A small tracked robot needs the top platform of its chassis, which carries the arm and both drive motors. Dry indoor use; 1,000 a year.

Datum: top face, x rearward, y from the centreline.
- It joins two upright side plates whose inner faces are 239 mm apart. Their M3 holes are at x -14 and 61, 8 mm below the top face.
- Arm base: four M3 on a 10 mm square centred at x -45, y 0. It passes up to 1.62 N m.
- Motor brackets: M3 at x 42 and 68, y ±90.5 and ±103.5. Each takes up to 16 N of track pull.
- Sensor posts at x -40, y ±72: an 8 mm hole with four of 3 mm on a 16 mm circle.
- Leads pass down at x 48 to 60, y ±27 to ±32, with plugs up to 7.6 x 3.4 and 5 x 5 mm. Edges there must not chafe.
- Behind the side plates, at x 93, tracks run outside y ±118.
- It may extend from x -65 to 165.

The platform has to reach both side plates and offer them a screw face, so I bend it from one 2 mm sheet of 5052 with a flange down each side. The flanges are 107 mm long and 15 mm deep. Their 4.2 mm holes take clinch nuts, because a 2 mm flange is too thin for a useful M3 thread. They are drilled after bending, since they lie close to the bend.

Behind the flanges the edge comes in to y ±114, which leaves 2.9 mm to the tracks at x 93 and 4 mm at x 114, and then tapers to ±97 at x 152. The front narrows to ±73 at x -58.

The lead openings are curved slots, 8.1 mm wide. A 0.8 mm rubber edging leaves 6.5 mm, enough for either plug to pass end first. Arm and motor holes are 3.4 mm, for through screws with nuts. Four spare holes and three short slots are cut in the same laser run. Black anodising finishes it.

CAD program (CadQuery, mm):

```python
"""Upper deck."""

import math

import cadquery as cq

SHEET = 2
BEND_R = 2
M3_CLEAR = 3.4
SQUARE = 10  # four M3 on a square hold the arm's base
CENTRE_HOLE = 8
WIDTH, TRACK_W = 320, 42
TRACK_Y = (WIDTH - TRACK_W) / 2
LANE_Y = 5.5
WHEEL_W = 8
SPRING_WASHER_T = 2
SPRING_WASHERS = 4
WHEEL_Y = TRACK_Y - LANE_Y
SPROCKET = (55, 114)
SIDE_Y = WHEEL_Y - WHEEL_W / 2 - SPRING_WASHERS * SPRING_WASHER_T - SHEET  # inner face of a side plate
DECK_FRONT, DECK_REAR, DECK_NOSE_Y = -58, 152, 73
UPPER_TAIL = [(114, 114), (DECK_REAR, 97)]
FLANGE_X, FLANGE_H, FLANGE_HOLE = (-21, 86), 15, 8
FRAME_SCREW_X = (-14, 61)
SLOT_L, SLOT_W = 10, 3.5
NOSE_SLOT, TAIL_SLOTS = (-45, 0), [(128, -80), (128, 80)]
ROSETTES, ROSETTE_PCD, ROSETTE_HOLE = [(-40, -72), (-40, 72)], 16, 3  # four holes round a centre hole, for accessories
SPARE_HOLES = [(-25, 0), (28, -51), (28, 51), (81, 0)]
CABLE_SLOT, CABLE_SLOT_R, CABLE_SLOT_W, CABLE_SLOT_ARC = (51, -38), 11, 6.5, (20, 105)  # servo and motor plugs pass through
GROMMET_T = 0.8  # the lining of the curved slots
MOTOR_Y = 115.5
MOUNT_SCREWS = [(x, y) for x in (-13, 13) for y in (12, 25)]  # from the gearbox's face
CLINCH_HOLE = 4.2
SHOULDER_X = -45


def square(x=0, y=0):
    return [(x + a * SQUARE / 2, y + b * SQUARE / 2) for a in (-1, 1) for b in (-1, 1)]


def deck_blank(tail):
    """Drawn upside down: the top face on z = 0, flanges toward +z, with the slot amid the arm's screws."""
    flat = SIDE_Y - BEND_R - SHEET
    half = [(DECK_FRONT, DECK_NOSE_Y), (FLANGE_X[0], flat), (FLANGE_X[1], flat), *tail]
    plate = (
        cq.Workplane("XY")
        .polyline([(x, -y) for x, y in half] + half[::-1])
        .close()
        .extrude(SHEET)
        .edges("|Z")
        .filter(lambda e: not FLANGE_X[0] - 1 < e.Center().x < FLANGE_X[1] + 1)
        .fillet(4)
    )
    inner = SIDE_Y - SHEET
    channel = (
        cq.Workplane("YZ", origin=(FLANGE_X[0], 0, 0))
        .polyline([
            (-SIDE_Y, FLANGE_H), (-SIDE_Y, 0), (SIDE_Y, 0), (SIDE_Y, FLANGE_H),
            (inner, FLANGE_H), (inner, SHEET), (-inner, SHEET), (-inner, FLANGE_H),
        ])
        .close()
        .extrude(FLANGE_X[1] - FLANGE_X[0])
        .edges("|X")
        .filter(lambda e: abs(e.Center().z - SHEET) < 0.01)
        .fillet(BEND_R)
        .edges("|X and <Z")
        .fillet(BEND_R + SHEET)
        .edges("|Y and >Z")
        .fillet(3)
    )
    frame_screws = (
        cq.Workplane("XZ")
        .pushPoints([(x, FLANGE_HOLE) for x in FRAME_SCREW_X])
        .circle(CLINCH_HOLE / 2)
        .extrude(SIDE_Y + 1, both=True)
    )
    return (
        plate.union(channel)
        .cut(frame_screws)
        .pushPoints([NOSE_SLOT])
        .slot2D(SLOT_L, SLOT_W)
        .cutBlind(SHEET)
    )


def cable_slot(margin):
    """The curved opening for the leads, widened all round."""
    w = CABLE_SLOT_W / 2 + margin
    start = CABLE_SLOT_ARC[0]
    end = start + CABLE_SLOT_ARC[1]
    middle = (start + end) / 2

    def at(r, angle, ahead=0):
        a = math.radians(angle)
        return (r * math.cos(a) - ahead * math.sin(a), r * math.sin(a) + ahead * math.cos(a))

    return (
        cq.Workplane("XY", origin=(*CABLE_SLOT, 0))
        .moveTo(*at(CABLE_SLOT_R + w, start))
        .threePointArc(at(CABLE_SLOT_R + w, middle), at(CABLE_SLOT_R + w, end))
        .threePointArc(at(CABLE_SLOT_R, end, w), at(CABLE_SLOT_R - w, end))
        .threePointArc(at(CABLE_SLOT_R - w, middle), at(CABLE_SLOT_R - w, start))
        .threePointArc(at(CABLE_SLOT_R, start, -w), at(CABLE_SLOT_R + w, start))
        .close()
        .extrude(SHEET)
    )


leads = cable_slot(GROMMET_T)
mounts = [(SPROCKET[0] + x, side * (MOTOR_Y - y)) for x, y in MOUNT_SCREWS for side in (-1, 1)]
r = ROSETTE_PCD / 2
rosette_holes = [(x + dx, y + dy) for x, y in ROSETTES for dx, dy in [(r, 0), (0, r), (-r, 0), (0, -r)]]

result = (
    deck_blank(UPPER_TAIL)
    .cut(leads)
    .cut(leads.mirror("XZ"))
    .pushPoints([*SPARE_HOLES, *square(SHOULDER_X), *mounts])
    .circle(M3_CLEAR / 2)
    .cutBlind(SHEET)
    .pushPoints(TAIL_SLOTS)
    .slot2D(SLOT_L, SLOT_W)
    .cutBlind(SHEET)
    .pushPoints(ROSETTES)
    .circle(CENTRE_HOLE / 2)
    .cutBlind(SHEET)
    .pushPoints(rosette_holes)
    .circle(ROSETTE_HOLE / 2)
    .cutBlind(SHEET)
)
```
